We need the closing strap of a thigh cuff on a powered leg brace. The cuff's rigid part is a band 4 mm thick and 50 mm wide, open at the front of the thigh.

Along its mid-line, from its front edge on the outer side of the leg, the band runs 43 mm straight back, round a 72 mm radius through 90°, 27 mm across the back, and round another 90° to its end on the inner side. It has two 3.2 mm holes, 6 mm from the front edge and 15 mm above and below the middle. Hook tape 1 mm thick, holding 15 N/cm² in shear, covers the outside from 30° into the first curve to that end.

The thigh pushes forward with up to 355 N. Thick legs lengthen the strap's way by up to 25 mm. Patients close it themselves, over clothes. 80 a year.

The strap leaves the band's front edge, crosses the thigh, and returns round the band's far end onto the hook tape. Both sides share the push, so each end holds about 178 N.

Loop-faced webbing grips the tape directly and needs no buckle. At 50 mm it is as wide as the band. It is 2 mm thick and cut hot, so that edges and holes don't fray.

One end laps 12 mm over the band's outside, with two 3.2 mm holes 6 mm in, matching the band's, for rivets. From there the strap needs 118 mm for the first turn, 28 mm across the front, 118 mm for the second turn and 43 mm back to the band's end. A further 93 mm lies on the tape, which makes 412 mm in all.

A thick leg takes 25 mm of that and leaves 68 mm. On 50 mm of width this holds 34 cm² × 15 = 510 N, nearly three times the pull.

CAD program (build123d, mm):

```python
"""Upper thigh strap, drawn closed. The origin is the middle of its riveted end, 12 mm behind the band's front edge; x runs forward, y across the width and z toward the thigh."""

import math
from build123d import *

SIDES = (1, -1)  # the strap's two faces, and the holes on either side of its middle
CUFFS = {"upper": (72, 27, 84), "lower": (62, 29, 72), "shin": (54, 25, 80)}
BAND_T = 4
BAND_FLAT = 43
CUFF_RIVET = (6, 15)
STRAP_T = 2
STRAP_W = 50
STRAP_LAP = 12
TAPE_T = 1
STRAP_TAIL = 70
UP = (Align.CENTER, Align.CENTER, Align.MIN)


def bores(points, d, z0, z1):
    """Cuts round holes along z in the part that is being built."""
    with Locations(*[(x, y, z0) for x, y in points]):
        Cylinder(d / 2, z1 - z0, align=UP, mode=Mode.SUBTRACT)


def run_of(step):
    return step[0] * math.radians(abs(step[1])) if isinstance(step, tuple) else step


def length_of(path):
    return sum(map(run_of, path))


def station(path, s):
    """The frame at length s along a path of straights and (radius, angle) bends, which starts along x and bends toward z."""
    frame = Location()
    for step in path:
        run = min(s, run_of(step))
        if isinstance(step, tuple):
            radius = math.copysign(step[0], step[1])
            frame = frame * Pos(0, 0, radius) * Rot(0, -math.degrees(run / radius), 0) * Pos(0, 0, -radius)
        else:
            frame = frame * Pos(run, 0, 0)
        s -= run
    return frame


def edge_slope(rows, k, i):
    """An edge leaves a parallel stretch without a kink."""
    before, here, after = rows[max(k - 1, 0)], rows[k], rows[min(k + 1, len(rows) - 1)]
    parallel = any(row is not here and row[i] == here[i] for row in (before, after))
    return 0 if parallel else (after[i] - before[i]) / (after[0] - before[0])


def edges_at(rows, s):
    """Both edges of a strip at length s, on smooth curves through rows of (s, edge, edge)."""
    k = max([0] + [i for i, row in enumerate(rows[:-1]) if row[0] <= s])
    a, b = rows[k], rows[k + 1]
    h = b[0] - a[0]
    t = (s - a[0]) / h
    return [(1 + 2 * t) * (1 - t) ** 2 * a[i] + t * t * (3 - 2 * t) * b[i] + h * t * (1 - t) * ((1 - t) * edge_slope(rows, k, i) - t * edge_slope(rows, k + 1, i)) for i in (1, 2)]


def strip(path, thickness, width):
    """Sheet bent along a path; width is a number, or rows for edges_at."""
    ends = [length_of(path[:k]) for k in range(len(path) + 1)]
    with BuildPart() as part:
        if isinstance(width, list):
            for step, a, b in zip(path, ends, ends[1:]):
                count = max(6, round((b - a) / 8), round(abs(step[1]) / 12) if isinstance(step, tuple) else 0)
                cuts = [(station(path, s), *edges_at(width, s)) for s in (a + (b - a) * k / count for k in range(count + 1))]
                loft([Face(Wire.make_polygon([(at * Pos(0, y, z * thickness / 2)).position for y, z in ((lo, -1), (hi, -1), (hi, 1), (lo, 1))])) for at, lo, hi in cuts])
        else:
            spot = lambda s, side: tuple((station(path, s) * Pos(0, 0, side * thickness / 2)).position)[::2]
            with BuildSketch(Plane.XZ):
                with BuildLine():
                    for step, a, b in zip(path, ends, ends[1:]):
                        for side in SIDES:
                            if isinstance(step, tuple):
                                ThreePointArc(spot(a, side), spot((a + b) / 2, side), spot(b, side))
                            else:
                                Line(spot(a, side), spot(b, side))
                    for s in (0, ends[-1]):
                        Line(spot(s, 1), spot(s, -1))
                make_face()
            extrude(amount=width / 2, both=True)
    return part.part


STRAP_LIFT = (BAND_T + STRAP_T) / 2


def strap_path(cuff):
    radius, flat, _ = CUFFS[cuff]
    return [STRAP_LAP, (radius + STRAP_LIFT, 90), flat + TAPE_T, (radius + STRAP_LIFT, 90), BAND_FLAT, (radius + STRAP_LIFT + TAPE_T, STRAP_TAIL)]


RIVET_HOLES = [(CUFF_RIVET[0], s * CUFF_RIVET[1]) for s in SIDES]
RIVET_HOLE = 3.2
cuff = "upper"

with BuildPart() as strap:
    add(strip(strap_path(cuff), STRAP_T, STRAP_W))
    bores(RIVET_HOLES, RIVET_HOLE, -STRAP_T, STRAP_T)

result = strap.part
```
